The part is the iron core that carries a three-phase generator's winding, round a 12-pole magnet rotor.

The rotor is 104 mm across its magnets and 112 mm long, and needs 1 mm of running gap. Each pole sends 2.0 mWb across, alternating at 50 Hz. The winding has 66 turns a phase, each turn made of eight 0.9 mm wires, with coil sides one pole apart. It needs 0.25 mm of paper round it and a 1 mm closing strip.

Outside is an aluminium housing bored 170 mm. It has a groove at 45° for a 4 mm square key, with room for 1.5 mm of the key's height. Eight M8 tie rods pass on a 171 mm circle, at 22.5° and every 45° after. Braking torque is 125 N m, and the housing may reach 74 °C. Build rate is 1,500 machines a year.

Alternating flux calls for thin sheet, so I stack 224 stampings of 0.5 mm M400-50A to 112 mm, interlock them and grind the outside. At 1,500 cores a year that is 336,000 sheets of one outline, which justifies a die.

Twelve poles and three phases give 36 slots at one per pole and phase, with 11 turns in each. That is 56 mm² of copper in about 119 mm² of room inside the paper, just under half full. The teeth are parallel, 4.8 mm wide. The 2.5 mm slot mouths let the wires in and still hold the closing strip. The yoke is 9.2 mm: 1.0 mWb / (9.2 x 112 mm²) = 1.0 T.

The outside is 170.08 mm, for a shrink fit in the housing. Heat loosens that fit, so a keyway 2.5 mm deep takes the torque too. The rods lie right on the core's edge and pass through eight 9 mm notches. Beside each notch 5.5 mm of yoke is left, at 1.6 T. The bore is 106 mm.

CAD program (FreeCAD, mm):

```python
"""Stator core."""

import math
import FreeCAD as App
import Part
from FreeCAD import Vector

SLOTS = 36
RODS, ROD_CIRCLE = 8, 171
ROD_START = 180 / RODS
PLAY = 0.05
STATOR_D = 170
STATOR_BORE = 106
CORE_L = 112
SHRINK = 0.08
STATOR_KEY, STATOR_KEYWAY, STATOR_KEY_ANGLE = (4, 4, 40), 2.5, 45  # lines up the rod notches, and takes the torque when hot
TOOTH_W, TOOTH_TIP, MOUTH_W, SLOT_END_R = 4.8, 1, 2.5, 72
WEDGE_R = STATOR_BORE / 2 + TOOTH_TIP
HALF_PITCH = math.radians(180 / SLOTS)
SLOT_ROUND = SLOT_END_R * math.sin(HALF_PITCH) - TOOTH_W / 2
ROD_HOLE = 9
Z_AXIS = Vector(0, 0, 1)


def slot_section(start, inset=0):
    """A round-bottomed slot between parallel teeth, along x from start."""
    half = start * math.tan(HALF_PITCH) - (TOOTH_W / 2 + inset) / math.cos(HALF_PITCH)
    r = SLOT_ROUND - inset
    x, y = SLOT_END_R - r * math.sin(HALF_PITCH), r * math.cos(HALF_PITCH)
    sides = Part.makePolygon([Vector(x, y, 0), Vector(start, half, 0), Vector(start, -half, 0), Vector(x, -y, 0)])
    end = Part.Arc(Vector(x, -y, 0), Vector(SLOT_END_R + r, 0, 0), Vector(x, y, 0)).toShape()
    return Part.Face(Part.Wire(sides.Edges + [end]))


def polar(shape, count, start=0):
    """Copies of a shape, evenly spaced about the z axis."""
    return [shape.rotated(Vector(), Z_AXIS, start + i * 360 / count) for i in range(count)]


stock = 0

# the seam of the outside falls in a rod notch
core = Part.makeCylinder((STATOR_D + SHRINK) / 2 + stock, CORE_L).rotated(Vector(), Z_AXIS, ROD_START)
core = core.cut(Part.makeCylinder(STATOR_BORE / 2, CORE_L))

slot = slot_section(WEDGE_R).extrude(Vector(0, 0, CORE_L))
mouth = Part.makeBox(4 * TOOTH_TIP, MOUTH_W, CORE_L, Vector(WEDGE_R - 2 * TOOTH_TIP, -MOUTH_W / 2, 0))
rod_notch = Part.makeCylinder(ROD_HOLE / 2, CORE_L, Vector(ROD_CIRCLE / 2, 0, 0))
key_w = STATOR_KEY[0] + PLAY
keyway = Part.makeBox(STATOR_KEY[1], key_w, CORE_L, Vector(STATOR_D / 2 - STATOR_KEYWAY, -key_w / 2, 0))

cuts = polar(slot, SLOTS) + polar(mouth, SLOTS)
cuts += polar(rod_notch, RODS, ROD_START)  # the tie rods pass through these notches
cuts += polar(keyway, 1, STATOR_KEY_ANGLE)
core = core.cut(cuts)

result = core
Part.show(result)
```
